Two beams, one each side of a spraying drone's tank, link its end frames; 4,000 are needed a year, and each must bear 255 N m of bending near mid-length. Positions run aft from the foremost bolt. M5 bolts at 0, 45, 507 and 553 mm, 167 mm from the aircraft's centre line, clamp each beam between floors and decks 57.15 mm apart. The tank reaches 142 mm from the centre line. Three leads of up to 12 mm run inside, one above the other, and turn inboard at both ends. Tapping screws of 3.5 mm hold a tank rail (127, 255, 383 mm; 20.4 mm above mid-height) and a catch (407 mm; 10 mm above and below it) on the outer flank. From below they hold arm clips at 299 and 364 mm and hose clips at 120 and 425 mm; the rear arm clip also takes the flank at 348 and 380 mm. Spray and wash water reach it.

The floor-to-deck gap sets the height, so a 31.75 × 57.15 mm box section with 1.6 mm walls fits without machining its faces. It stands 161 mm out, which leaves 3 mm to the tank. Across the front clip's screw holes, 255 N m gives about 68 MPa, modest for 6063-T6.

The section is sawn to 575 mm, drilled in a jig and anodised. Near both ends the inboard wall is milled away, over 42 mm in front and 26 mm behind, so the leads can bend out sideways instead of leaving through a hole in the end.

The bolt holes are 8 mm, not 5.5 mm: a sleeve round each M5 bolt carries the clamping force past the thin walls. Pilot holes of 2.8 mm lie alike above and below mid-height. One drilled piece therefore serves the right side, and turned over, the left.

Nine pilot holes stay empty on each side and let water in, and rubber bungs close the section just inside both openings. Without drains, up to 5 mm of water would stand on its floor, round the clips' screws. Drain holes of 8 mm at 75 and 470 mm let it out; over 4 mm holes, surface tension could hold back about 4 mm of it. They go through the upper and lower walls alike so that the piece can still be turned over; what enters by the upper ones leaves by the lower. The leads lie in a plastic duct that stands on two legs, and on the section's centre line each drain opens to both sides of the outer leg. Even if the full 255 N m reached the drains, it would give about 72 MPa there, still modest.

CAD program (CadQuery, mm):

```python
"""Side beam, the right one. It is built about the middle of its section, with x outboard and z up; y runs aft, and the foremost bolt is at y = -245."""

import math
import cadquery as cq

FLOOR_Z = 403
BEAM_W, BEAM_H, BEAM_WALL = 31.75, 57.15, 1.6  # 1 1/4 x 2 1/4 inch box section
BEAM_X, BEAM_Y, BEAM_OPEN, BEAM_OPEN_DEPTH = 161, (-256, 319), (-214, 293), 2  # toward both ends the inboard wall is milled away, to let the leads out
BEAM_BOLT_X, BEAM_BOLT_Y = 167, (-245, -200, 262, 308)
BEAM_SLEEVE_HOLE = 8
BEAM_DRAIN_D, BEAM_DRAIN_Y = 8, (-170, 225)  # between the end frames; wide enough that surface tension doesn't hold the water
RAIL_SCREW_Y = (-118, 10, 138)
RAIL_SCREW_Z = 452
CATCH_SCREWS = (-10, 10)
TANK_CATCH_Y = 162
LOW_ARM_Z = FLOOR_Z + BEAM_H / 2
FRONT_PIVOT, FRONT_SWEEP, FRONT_FOLD = (220, -323), -12, 84
REAR_PIVOT, REAR_SWEEP, REAR_FOLD = (248, 387), 8, 98
CLIP_SCREWS, CLIP_EARS = (-7, 7), (-16, 16)  # under the beam; the tall rear clips are screwed to its flank too
FRONT_CLIP_L, REAR_CLIP_L = 340, 268  # from the hinge, along the folded arm, clear of the rear arms' pods and atomizers
HOSE_CLIP_X, HOSE_CLIP_Y = 4, (-125, 180)
SCREW_HOLE = 2.8


def heading(degrees):
    return cq.Vector(math.cos(math.radians(degrees)), math.sin(math.radians(degrees)), 0)


def spot(place, x=0, y=0, z=0):
    """A point of a place's own coordinates."""
    return cq.Vector(*(place * cq.Location((x, y, z))).toTuple()[0])


def clip_place(end):
    """An arm clip under its beam: x points to the folded tube."""
    pivot, turn, along = (FRONT_PIVOT, FRONT_SWEEP + FRONT_FOLD, FRONT_CLIP_L) if end == "front" else (REAR_PIVOT, REAR_SWEEP - REAR_FOLD, REAR_CLIP_L)
    tube, out = cq.Vector(*pivot, 0) + heading(turn) * along, turn % 180 - 90
    reach = (tube.x - BEAM_X) / heading(out).x
    root = tube - heading(out) * reach
    return cq.Location((root.x, root.y, FLOOR_Z), (0, 0, 1), out)


# The holes lie alike above and below the beam's middle, so the left beam is the same piece turned over.
bolts = [(BEAM_BOLT_X - BEAM_X, y) for y in BEAM_BOLT_Y]
drains = [(0, y) for y in BEAM_DRAIN_Y]
clips = [spot(clip_place(end), x) for end in ("front", "rear") for x in CLIP_SCREWS]
clips = [(p.x - BEAM_X, p.y) for p in clips] + [(HOSE_CLIP_X, y) for y in HOSE_CLIP_Y]
flank = [(y, up * (RAIL_SCREW_Z - LOW_ARM_Z)) for y in RAIL_SCREW_Y for up in (1, -1)]
flank += [(TANK_CATCH_Y, z) for z in CATCH_SCREWS]
flank += [(spot(clip_place("rear"), 0, y).y, 0) for y in CLIP_EARS]

beam = (
    cq.Workplane("XZ", origin=(0, BEAM_Y[0], 0))
    .rect(BEAM_W, BEAM_H)
    .rect(BEAM_W - 2 * BEAM_WALL, BEAM_H - 2 * BEAM_WALL)
    .extrude(BEAM_Y[0] - BEAM_Y[1])
)

for end, stop in zip(BEAM_Y, BEAM_OPEN):
    beam = beam.cut(
        cq.Workplane("XY")
        .box(2 * BEAM_OPEN_DEPTH, abs(stop - end), BEAM_H)
        .translate((-BEAM_W / 2, (end + stop) / 2, 0))
    )

top = cq.Workplane("XY", origin=(0, 0, BEAM_H / 2))
outboard = cq.Workplane("YZ", origin=(BEAM_W / 2, 0, 0))

beam = (
    beam.copyWorkplane(top).pushPoints(bolts).hole(BEAM_SLEEVE_HOLE)
    .copyWorkplane(top).pushPoints(drains).hole(BEAM_DRAIN_D)
    .copyWorkplane(top).pushPoints(clips).hole(SCREW_HOLE)
    .copyWorkplane(outboard).pushPoints(flank).hole(SCREW_HOLE, BEAM_WALL + 1)
)

result = beam
```
